Design the underwater half of a float. Two of them, side by side, carry a 51 g toy seaplane on calm water and slide on smooth floors.
- Datum: aircraft nose y 0, lowest point of the keel z 0.
- The top is glued to a deck 26 mm wide, y 64 to 328, at z 34.5 at its front and falling 1.5° aft. The deck has round sockets 7.2 mm across and over 4 deep at y 146 and 226. Elsewhere it is hollow: y 104 to 141, 151 to 221 and 231 to 284, 18 mm wide.
- The balance point lies at y 143. The nose must be able to rise 6° for take-off.
- One float alone must carry the whole aircraft.
- Thrust from high propellers pushes the bow down at the start.
- Make 100,000 a year, the same for both sides.

Carrying 51 g takes 51 cm³; this hull displaces roughly 130. It is steam-moulded expanded polypropylene, symmetrical, so one mould serves both sides.

The bottom is a sled with a deep, full bow against the nose-down push. The chines, 32 mm apart, are rounded at the bow and sharp further aft, where the water should break away. At y 156, just behind the balance point, a step of about 4 mm ends the running face. Behind it the bottom rises 5.4°, which lets the nose come up to nearly 7° above level. Standing on its keel the float is already 2° nose up, so just under 5° of that is left to rise. Take-off asks for 6°, so the hull as drawn falls short by just over 1°. The keel must run lower, to z 1.3 at the step instead of 2.6. The float then stands 1° nose up and its stern touches at 7.3° (22 mm up over 172 mm), which leaves 6.3° to rise; the step grows to 5.7 mm.

Three air cells open upward and are closed by the deck. They leave about 5 mm of foam along the middle of the floor, and 3.5 mm at the top of the sides amidships, less toward the ends. Two bulkheads, 10 mm thick, divide them, so one leak floods one cell. Each bulkhead carries a tapered peg for the deck's sockets.

The part in build123d (millimetres):

```python
"""Hull."""

import functools
import math
from build123d import *

KEY_TAPER = 5
KEY_H = 4
FLOAT_X, BOW_Y, DECK_Z, DECK_SLOPE = 75, 64, 34.5, 1.5
CHINE_R, CHINE_SHARP = 1.3, 0.4  # the round lip at the bow; the edge that the water leaves
FLOAT_ROWS = [  # behind the bow, keel z, chine z, chine half width, waist z, waist half width, crown z
    (0, 33, 34.1, 1, 35, 0.7, 35.6), (1.5, 27, 33.3, 4.8, 35.5, 2.4, 37.5), (4, 18.5, 31.3, 8.7, 35.5, 4.3, 39.2),
    (8, 8.5, 27, 12.8, 35.5, 6.7, 41), (12, 2.6, 22, 15.2, 35.5, 8.5, 42.3),
    (17, 0, 17.2, 16.1, 35.5, 10, 43.4),  # from this forefoot the keel runs straight to the step; it stands on it 2 degrees nose up
    (29, 0.4, 11, 16.3, 35.5, 11.8, 45), (49, 1.1, 6.5, 16.2, 35.5, 12.8, 46.5), (64, 1.6, 5.6, 16, 35.5, 13, 47.1), (94, 2.7, 6.2, 16, 35.5, 13, 47.7),
    (140, 6.5, 10.5, 16, 35.5, 13, 48), (190, 12.5, 16.2, 15, 35.5, 12.5, 48),
    (232, 16.5, 20, 12.8, 35, 11, 46.5), (254, 18, 21, 10, 34, 8.5, 43), (262, 19, 21.5, 6.5, 33, 5.5, 39), (264, 20, 22, 3, 32, 2.5, 35)]
STEP_Y, STEP_Z, AFTER_RISE, AFTER_VEE = 156, 7, 5.4, 10  # a step of 4, behind which the bottom rises: the nose can come up to 7 degrees above level
HULL_KEYS, HULL_KEY_D = (146, 226), 7  # on the bulkheads
HULL_POCKETS = [(92, 141, 5.5, 7), (151, 221, 11.5, 18), (231, 284, 19, 24)]  # sealed air cells: from y, to y, floor z at each end
BOW_POCKET_Y, BOW_POCKET_W = 80, 11  # the first one runs on into the bow
HULL_POCKET_W, POCKET_DRAFT = 19, 1.5
DECK = Pos(0, BOW_Y, DECK_Z) * Rot(-DECK_SLOPE, 0, 0) * Pos(0, -BOW_Y, 0)
STEP = Pos(0, STEP_Y, STEP_Z)


def way(frame, *direction):
    return [round(v, 4) for v in ((frame * Pos(*direction)).position - frame.position).normalized()]


def deck_z(y):
    return DECK_Z - (y - BOW_Y) * math.tan(math.radians(DECK_SLOPE))


def faired(rows, count):
    """So many rows on smooth curves that pass through the given ones and never overshoot them."""
    steps = [math.hypot(b[0] - a[0], max(abs(v - u) for u, v in zip(a[1:], b[1:]))) ** 0.6 for a, b in zip(rows, rows[1:])]
    rates = [[(v - u) / h for u, v in zip(a, b)] for a, b, h in zip(rows, rows[1:], steps)]
    inner = [[2 * p * q / (p + q) if p * q > 0 else 0 for p, q in zip(a, b)] for a, b in zip(rates, rates[1:])]
    slopes, out = [rates[0], *inner, rates[-1]], []
    for i in range(count):
        s, k = i * sum(steps) / (count - 1), 0
        while k < len(steps) - 1 and s > steps[k]:
            s, k = s - steps[k], k + 1
        t, h = s / steps[k], steps[k]
        out.append([(1 + 2 * t) * (1 - t) ** 2 * a + t * (1 - t) ** 2 * h * p + t * t * (3 - 2 * t) * b + t * t * (t - 1) * h * q
                    for a, b, p, q in zip(rows[k], rows[k + 1], slopes[k], slopes[k + 1])])
    return out


def outline(plane, *curves):
    """A sketch on the plane: two points are a line, more are a Bezier curve."""
    placed = [[plane.from_local_coords(p) for p in curve] for curve in curves]
    return Face(Wire([Edge.make_line(*c) if len(c) == 2 else Edge.make_bezier(*c) for c in placed]))


def symmetric(plane, *half):
    return outline(plane, *half, *([(-u, v) for u, v in reversed(curve)] for curve in reversed(half)))


def station(y):
    return Plane.XZ.offset(-y)


def float_section(y, keel, chine, wide, waist, slim, crown):
    """Sled bottom, a chine that is round at the bow and sharp further aft, hollow flare, round crown."""
    r, flare = min(CHINE_R, CHINE_SHARP + 0.004 * (chine - keel) ** 2, 0.3 * (chine - keel), 0.3 * wide), waist - chine
    turn = Vector(wide - r, chine - r)
    lead = Vector(0.85 * turn.X, keel + 0.4 * (turn.Y - keel))
    onward = turn + (turn - lead).normalized() * 0.6 * r
    return symmetric(station(BOW_Y + y), [(0, keel), (0.5 * turn.X, keel), (lead.X, lead.Y), (turn.X, turn.Y)],
                     [(turn.X, turn.Y), (onward.X, onward.Y), (wide, chine - 0.4 * r), (wide, chine)],
                     [(wide, chine), (wide, chine + 0.12 * flare), (slim, chine + 0.15 * flare), (slim, waist)],
                     [(slim, waist), (slim, waist + 0.6 * (crown - waist)), (0.6 * slim, crown), (0, crown)])


@functools.cache
def float_body():
    with BuildPart() as body:
        loft([float_section(*row) for row in faired(FLOAT_ROWS, 38)])
    return body.part


def hull_pockets(more=0):
    """The air cells of one hull, drafted, with floors that follow its bottom."""
    with BuildPart() as pockets:
        for n, (front, back, *floors) in enumerate(HULL_POCKETS):
            half, top = HULL_POCKET_W / 2 + more, deck_z(front) + 1
            start = [(BOW_POCKET_W / 2 + more, BOW_POCKET_Y - more), (half, front + HULL_POCKET_W / 2)] if n == 0 else [(half, front - more)]
            with BuildPart():
                with BuildSketch(Plane.XY.offset(top)) as plan:
                    Polygon(*start, (half, back + more), (-half, back + more), *((-x, y) for x, y in reversed(start)), align=None)
                    fillet(plan.vertices(), 3)
                extrude(amount=floors[0] - top - 4, taper=POCKET_DRAFT)
                split(bisect_by=Plane((0, front, floors[0] - more), z_dir=(0, floors[0] - floors[1], back - front)), keep=Keep.TOP)
    return pockets.part


with BuildPart() as hull:
    add(float_body())
    split(bisect_by=Plane(DECK), keep=Keep.BOTTOM)
    with BuildSketch(Plane(STEP * Plane.XZ.location)):  # the step, and the afterbody's bottom
        half = FLOAT_X / 2
        rise = half * math.tan(math.radians(AFTER_VEE))
        Polygon((0, 0), (-half, rise), (-half, -half), (half, -half), (half, rise), align=None)
    extrude(amount=STEP_Y * 1.2, dir=way(Rot(AFTER_RISE, 0, 0), 0, 1, 0), mode=Mode.SUBTRACT)
    add(hull_pockets(), mode=Mode.SUBTRACT)
    for y in HULL_KEYS:
        with BuildSketch(Plane.XY.offset(deck_z(y) - 0.5)):
            with Locations((0, y)):
                Circle(HULL_KEY_D / 2)
        extrude(amount=KEY_H + 0.5, taper=KEY_TAPER)

result = hull.part
```
